- Base for one upright of a handrail on a crane's walkway.
- Upright: steel tube, 42.4 mm outside with a 4 mm wall, standing square on the foot.
- Floor: steel plate 8 mm thick. Along the walkway the upright's axis is 35 mm in from the floor's outer edge.
- Load: a person's push of 1 kN square to the handrail's line, 700 mm above the foot.
- The handrail's line runs along the walkway, and across it at both ends, with free floor on both sides of each upright along that line. The room is least where two uprights stand 125 mm apart, axis to axis, and where the floor ends 61 mm from an upright's axis.
- 46 a year; indoors, painted.

The push makes a moment of 1,000 × 700 = 700,000 N mm, which a tube welded straight to the floor would put into a 42 mm circle of 8 mm plate. A foot spreads it.

Across the handrail's line the foot is 80 mm wide. Along the walkway its outer edge stands 5 mm past the floor, so the welds on the two sides are 75 mm apart and take 700,000 / 75 = 9.3 kN. Along the handrail's line, where there is more room, it is 120 mm long, which leaves 5 mm between the nearest two feet and 1 mm to the floor's end.

From the tube's side to the foot's edge is 18.8 mm. At 10 mm thick the foot bends there with 9,330 × 18.8 / 2,000 mm³ = 88 N/mm², well within S235.

It is a plain laser-cut rectangle, welded to tube and floor, with no bolt holes.

The model, in CadQuery:

```python
"""Post foot."""

import cadquery as cq

POST_FOOT_L, POST_FOOT_W, POST_FOOT_T = 120, 80, 10

result = cq.Workplane("XY").box(
    POST_FOOT_L, POST_FOOT_W, POST_FOOT_T, centered=(True, True, False)
)
```
